In a three-axis camera stabiliser, this link hangs the roll motor from the yaw motor. Datum: the yaw axis, and the yaw rotor's face with z down.

- Yaw rotor: a spigot 10 mm across and 1.2 high, and four M2 threads on a 16 mm circle.
- Roll motor: 35 mm across, axis level at z = 54.5 and pointing at the yaw axis. A flat on its top, at z = 38.2 and from 36 to 46 mm out, has two M1.6 threads 3.6 mm either side of a 4 mm lead hole, all 42 mm from the yaw axis.
- Three leads, up to 1.4 mm thick, come down the yaw shaft and enter that hole. They mustn't hang free.
- Camera corners swing up to z = 4.1 beneath the yaw rotor.
- About 250 g hangs from this link, roll motor included, centred near the yaw axis; 3 g in a landing. Stiffness matters for the picture.
- 2,500 a year, outdoors.

The link runs out from the yaw axis, bends down and ends in a foot on the roll motor's flat. It needs a rounded bend, a thick foot and lead channels in one stiff piece, so it is die cast in A380.

The strap under the yaw rotor is 3 mm thick, which leaves 1.1 mm to the camera's corners. Its four M2 screws are therefore countersunk.

Strength is ample. A landing gives 0.25 x 3 x 9.81 = 7.4 N, near the yaw axis. The slot for the leads leaves only about 11 x 3 mm, and ends 23.5 mm from that axis: 0.17 N m there, or 11 MPa. The leg above the foot has a lever of up to 42 mm, or 0.31 N m, but its U section is up to 8 mm deep and sees about 10 MPa at most. Stiffness sets the size, so the outer bend has a 22 mm radius and the foot is 8 mm thick.

The leads lie side by side in a slot 4.4 mm wide, pass to the outer face and run down a channel to the 4 mm hole. The shape alone wouldn't hold them: the slot is open toward the camera, and for about 16 mm round the bend they lie on the bare face. Once through, they are therefore bedded in neutral-cure silicone adhesive there and in the slot, flush with the strap's underside. None may get into the yaw shaft, where the leads must be free to twist.

The same channel takes the foot screws' heads. A head 3 mm across reaches 5.1 mm from the channel's middle, and the 0.8 mm fillet along the floor starts at 4.6 mm, so on the bare casting the head's rim would ride up about 0.16 mm. A fillet small enough to clear it would be too sharp for the die, so both seats are spot-faced 3.4 mm across, 0.1 mm into the channel's floor, when their holes are drilled. The cutter reaches 5.3 mm from the middle, and the channel's walls stand at 5.4 mm. Faces have about 1° of draft; screw holes are drilled.

CAD program (FreeCAD, mm):

```python
"""Yaw arm."""

import math
import FreeCAD as App
import Part
from FreeCAD import Vector

SIDES = (-1, 1)  # left, right
DRAFT = 1
FOOT_HOLE = 4
ROTOR_SPIGOT = (10, 1.2)
ROTOR_CIRCLE = 16
LINKS = {"yaw": (42, 38.2, 22), "roll": (42.5, 17.7, 15)}  # reach, drop and bend of the two arms; the camera's corner swings 1 clear of the yaw arm
LINK_T, LINK_W, LINK_DISC, LINK_FOOT, LINK_SEAM = 3, 15.6, 24, 8, (11, 0.2)  # the foot is stepped in below a seam
LINK_SCREW_Y, LINK_FLOOR, LINK_CHANNEL, LINK_SLOT = 3.6, 2, (2.3, 10.8), (23.5, 4.4)
SUNK_HEAD = 4.48


def sin(degrees):
    return math.sin(math.radians(degrees))


def cos(degrees):
    return math.cos(math.radians(degrees))


def tan(degrees):
    return math.tan(math.radians(degrees))


def both_sides(points):
    return [(x, s * y) for x, y in points for s in SIDES]


def circle(d, count=4, start=45):
    return [(d / 2 * cos(start + k * 360 / count), d / 2 * sin(start + k * 360 / count)) for k in range(count)]


def rectangle(x, length, width, z, radius=0):
    """A wire centred on (x, 0), with rounded corners if there is a radius."""
    a, b = length / 2 - radius, width / 2 - radius
    centres = [Vector(x + a, b, z), Vector(x - a, b, z), Vector(x - a, -b, z), Vector(x + a, -b, z)]
    if not radius:
        return Part.makePolygon(centres + centres[:1])
    arcs = [Part.makeCircle(radius, c, Vector(0, 0, 1), 90 * k, 90 * k + 90) for k, c in enumerate(centres)]
    edges = []
    for k, arc in enumerate(arcs):
        following = arcs[(k + 1) % 4]
        edges += [arc, Part.makeLine(arc.valueAt(arc.LastParameter), following.valueAt(following.FirstParameter))]
    return Part.Wire(edges)


def pad(x, length, width, start, end, radius=0, draft=DRAFT * 0.6):
    """A moulded rib, pad or pocket along z, with these sizes at start and widening toward end."""
    rims = []
    for z, grow in ((start, 0), (end, abs(end - start) * tan(draft))):
        rims.append(rectangle(x, length + 2 * grow, width + 2 * grow, z, radius + grow if radius else 0))
    return Part.makeLoft(rims, True, True)


def turned(profile):
    """Revolves an outline of (radius, z) about z."""
    points = [Vector(r, 0, z) for r, z in profile]
    return Part.Face(Part.makePolygon(points + points[:1])).revolve(Vector(0, 0, 0), Vector(0, 0, 1), 360)


def holes(d, places, start, end):
    return [Part.makeCylinder(d / 2, end - start, Vector(x, y, start)) for x, y in places]


def countersunk(places, top, bottom):
    """For M2 screws to ISO 10642."""
    screw = turned([(0, bottom), (1.1, bottom), (1.1, top - SUNK_HEAD / 2 + 1.1), (SUNK_HEAD / 2, top), (0, top)])
    return [screw.translated(Vector(x, y, 0)) for x, y in places]


def link_side(kind):
    """A gimbal arm seen from the side: a strap from the rotor's face that bends and thickens into a foot."""
    reach, drop, bend = LINKS[kind]
    outer, inner, lean = reach + LINK_FOOT / 2, reach - LINK_FOOT / 2, drop * tan(DRAFT)
    outline = [
        (-2 * LINK_DISC, 0), (outer + lean, 0), (outer, drop),
        (inner, drop), (inner - lean, LINK_T), (-2 * LINK_DISC, LINK_T),
    ]
    points = [Vector(x, -LINK_DISC, z) for x, z in outline]
    side = Part.Face(Part.makePolygon(points + points[:1])).extrude(Vector(0, 2 * LINK_DISC, 0))
    for x, z, radius in ((outer + lean, 0, bend), (inner - lean, LINK_T, bend * 0.55)):
        corner = [e for e in side.Edges if (e.CenterOfMass - Vector(x, 0, z)).Length < 0.01]
        side = side.makeFillet(radius, corner)
    return side


def link_pocket(kind):
    """A channel in the outer side, for the heads of the foot's screws and for the leads."""
    (reach, drop, _), (back, width) = LINKS[kind], LINK_CHANNEL
    floor = drop - LINK_FLOOR
    pocket = pad(reach - back + LINK_FOOT, 2 * LINK_FOOT, width, floor, -1, radius=1.5, draft=1.6 * DRAFT)
    return pocket.makeFillet(0.8, [e for e in pocket.Edges if e.CenterOfMass.z > floor - 0.01])


def link_plan(kind, z):
    """The outline of the disc and the strap at height z, drawn in by the draft."""
    inset = z * tan(DRAFT)
    end = LINKS[kind][0] + LINK_FOOT - inset
    disc, half, blend = LINK_DISC / 2 - inset, LINK_W / 2 - inset, 6 + inset
    cy = half + blend
    cx = math.sqrt((disc + blend) ** 2 - cy ** 2)
    angle = math.degrees(math.atan2(cy, cx))
    middle = 225 + angle / 2

    def upper_and_lower(x, y):
        return Vector(x, y, z), Vector(x, -y, z)

    corner, low_corner = upper_and_lower(end, half)
    strap, low_strap = upper_and_lower(cx, half)
    mid, low_mid = upper_and_lower(cx + blend * cos(middle), cy + blend * sin(middle))
    rim, low_rim = upper_and_lower(disc * cos(angle), disc * sin(angle))
    return Part.Wire([
        Part.LineSegment(low_corner, corner).toShape(),
        Part.LineSegment(corner, strap).toShape(),
        Part.Arc(strap, mid, rim).toShape(),
        Part.Arc(rim, Vector(-disc, 0, z), low_rim).toShape(),
        Part.Arc(low_rim, low_mid, low_strap).toShape(),
        Part.LineSegment(low_strap, low_corner).toShape(),
    ])


kind = "yaw"

(reach, drop, _), (seam, step), (slot, width) = LINKS[kind], LINK_SEAM, LINK_SLOT
link = Part.makeLoft([link_plan(kind, 0), link_plan(kind, drop - seam)], True, True)
foot = pad(reach, 4 * LINK_FOOT, LINK_W - 2 * (step + drop * tan(DRAFT)), drop, drop - seam, draft=DRAFT)
link = link.fuse(foot).removeSplitter()
link = link.common(link_side(kind))

cuts = [link_pocket(kind)]
# the leads lie in this slot, bedded in silicone, and pass to the outer side
cuts.append(pad(slot / 2, slot, width, 0, LINK_T + 2, radius=1.5, draft=6 * DRAFT))
cuts += holes(ROTOR_SPIGOT[0] + 0.1, [(0, 0)], 0, LINK_T)
cuts += countersunk(circle(ROTOR_CIRCLE), LINK_T, 0)
cuts += holes(1.8, both_sides([(reach, LINK_SCREW_Y)]), drop - LINK_FLOOR - 0.5, drop)
cuts += holes(3.4, both_sides([(reach, LINK_SCREW_Y)]), drop - LINK_FLOOR - 1, drop - LINK_FLOOR + 0.1)  # spot-faces, as the channel's fillet would lift the screws' heads
cuts += holes(FOOT_HOLE, [(reach, 0)], drop - LINK_FLOOR - 0.5, drop)
for tool in cuts:
    link = link.cut(tool)

result = link.removeSplitter()
Part.show(result)
```
